A hinge pin is wanted for the chest of a toy robot. It joins the chest frame to the roof, which turns 90° against it about every six seconds while the toy runs.

Measured from the middle of the toy, the frame has a plastic lug on each side, from 11.7 to 14.5 mm. The left lug's bore is 1.98 mm with a chamfered mouth, the right one's 2.05 mm. Just inside them sit the roof's two knuckles, from 9.2 to 11.6 mm, bored 2.15 mm. Nothing supports the pin between the knuckles. It goes in from the left, by hand press, through all four holes, which may not line up perfectly at that moment. If a child holds the nose, the hinge carries about 35 N, half on each side. The pin must never work loose, as it would be a small part.

The bores ask for a 2 mm pin that is tight in the left lug and free everywhere else. I head it from steel wire, knurl it for 2.5 mm under the head, where it bites into the left lug, and plate it with nickel against rust.

The load passes from lug to knuckle over 2.7 mm, so bending is 17.5 × 2.7 = 47 N mm. On a 2 mm section that is 47 / 0.785 = 60 MPa, little for steel.

The head, 3.2 mm across and 0.7 mm high, stops the pin at the right depth without a gauge. The tip narrows to 1 mm over its last 0.8 mm and so finds its way through holes that are slightly out of line. The shank is 29.5 mm long. It passes the right lug by 0.6 mm, so almost the whole lug bears on the full diameter.

CAD program (CadQuery, mm):

```python
"""Chest pin."""

import cadquery as cq

PIN = 2
PIN_HEAD = (3.2, 0.7)
PIN_POINT = (0.5, 0.8)


def pin_section(length, head=PIN_HEAD):
    """A pointed pin in (radius, z), with the underside of its head at z = 0."""
    r, high = head[0] / 2, head[1]
    return [(0, -high), (r - 0.2, -high), (r, 0.2 - high), (r, 0), (PIN / 2, 0), (PIN / 2, length - PIN_POINT[1]), (PIN_POINT[0], length), (0, length)]


CHEST_PIN = 29.5
section = pin_section(CHEST_PIN)

result = cq.Workplane("XZ").polyline(section).close().revolve(360, (0, 0, 0), (0, 1, 0))
```
